The hand of a drone's arm rolls on a crossed roller bearing whose outer ring is split, so it must be clamped endwise in its plastic housing. The ring is 36 mm outside and 28 mm inside, and its front face stands 0.2 mm proud of the housing's flat face, which extends to 63 mm diameter. A 25 mm boss turns through the middle, and a turning flange passes 5 mm ahead of the ring. Bending of the hand reaches 10 N m for a moment and tries to tilt the ring out of its seat. Ten clamping pieces are needed a year.

Over the 36 mm ring, 10 N m becomes about 280 N at one edge. A flat ring held by four M3 screws resists that, and it can be laser cut from 2 mm 6061 sheet with no further shaping.

The 30 mm bore overlaps the bearing's outer ring by 3 mm all round and leaves 2.5 mm to the turning boss. The outside is 54 mm. The screws lie on a 44 mm circle, beyond the ring's seat. With low button heads the stack is 3.65 mm high, under the flange at 5 mm.

Because the ring stands proud, the screws load it and not the plastic. At 0.15 N m each gives about 250 N. That acts 4 mm from the ring's edge, over some 31 mm of plate, and bends it to about 48 MPa.

The model, in CadQuery:

```python
"""Bearing retainer."""

import math
import cadquery as cq

CLEAR = {2.5: 2.8, 3: 3.4, 4: 4.5, 5: 5.5}
RETAINER_D, RETAINER_BORE, RETAINER_PCD, RETAINER_T = 52, 30, 44, 2


def ring_of(count, d, start=0):
    """Evenly spaced points on a circle."""
    return [(d / 2 * math.cos(math.radians(start + 360 * k / count)), d / 2 * math.sin(math.radians(start + 360 * k / count))) for k in range(count)]


RETAINER_SCREWS = ring_of(4, RETAINER_PCD)

result = (
    cq.Workplane("XY")
    .circle(RETAINER_D / 2 + 1)
    .circle(RETAINER_BORE / 2)
    .pushPoints(RETAINER_SCREWS)
    .circle(CLEAR[3] / 2)
    .extrude(RETAINER_T)
)
```
